Forty small pillars a year are needed to carry the lowest circuit board of a robot's stack, four to a robot, above a 5 mm plastic deck with 3.4 mm holes. The board is 1.6 mm thick, its 3.2 mm holes lie 5 and 6 mm from its edges, and on top of it at each corner stands the next pillar, which has an M3 thread 6 mm deep in its foot. Supply leads of 2.4 mm come up through the deck beneath the board's edge and turn outward, so the gap should be 15 to 25 mm. When someone pushes on the display above, each pillar takes 11 N sideways, and bending of up to 0.6 N·m at its top and 0.8 N·m at its foot.

The leads set the length: 20 mm lets them bend outward without pressing on the solder side of the board.

One stud can clamp the board and carry the next pillar, so the top has an M3 stud 6 mm long. It passes the board and enters the pillar above by 4.4 mm. Its thread relief is 2.3 mm across and 1.2 mm wide. That lies inside the board's thickness, so the shoulder seats flat. The foot has an M3 thread 6 mm deep for a screw from under the deck.

The push tries to tip each joint open. At the top, 0.6 N·m over the 2.5 mm from the axis to the shoulder's edge pulls the stud with 240 N. That is 58 MPa in the relief, well within free-cutting brass if the joint is tight. At the foot it is 320 N, and the narrow face may dent the deck, which is to be tested.

Hexagon bar, 5 mm across flats, needs turning only at its ends and can be held with a spanner while the stack is screwed together.

The model, in CadQuery:

```python
"""Base spacer."""

import math
import cadquery as cq

PITCH = {2: 0.4, 2.5: 0.45, 3: 0.5, 4: 0.7, 8: 1.25}
TAP_DRILL = {2: 1.6, 2.5: 2.05, 3: 2.5, 8: 6.8}
DRILL_POINT = 118
RELIEF = {3: (2.3, 1.2), 4: (3, 1.5)}  # diameter and width of a stud's thread relief
SPACER_AF, SPACER_STUD, SPACER_THREAD = 5, 6, 6
SPACERS = {"base": 20, "middle": 32, "top": 25, "display": 15}


def point_length(d):
    return d / 2 / math.tan(math.radians(DRILL_POINT / 2))


def drill_depth(d, thread):
    """The full diameter of a tap hole ends three pitches under its thread."""
    return thread + 3 * PITCH[d]


def turned(points):
    """A solid of revolution about Z from (radius, z) points."""
    return cq.Workplane("XZ").polyline(points).close().revolve(360, (0, 0, 0), (0, 1, 0))


def tapped(d, thread):
    """The room of a blind tapped hole, from z = 0 downward."""
    core, depth = TAP_DRILL[d] / 2, drill_depth(d, thread)
    return turned([(0, 0), (d / 2, 0), (d / 2, -thread), (core, -thread), (core, -depth), (0, -depth - point_length(2 * core))])


def stud(d, length):
    """A threaded stud with its relief and chamfer, from z = 0 upward."""
    neck, width = RELIEF[d]
    return turned([(0, 0), (neck / 2, 0), (neck / 2, width), (d / 2, width), (d / 2, length - PITCH[d]), (d / 2 - PITCH[d], length), (0, length)])


length = SPACERS["base"]

spacer = (
    cq.Workplane("XY")
    .polygon(6, SPACER_AF / math.cos(math.radians(30)))
    .extrude(length)
    .union(stud(3, SPACER_STUD).translate((0, 0, length)))
    .cut(tapped(3, SPACER_THREAD).rotate((0, 0, 0), (1, 0, 0), 180))
)

result = spacer
```
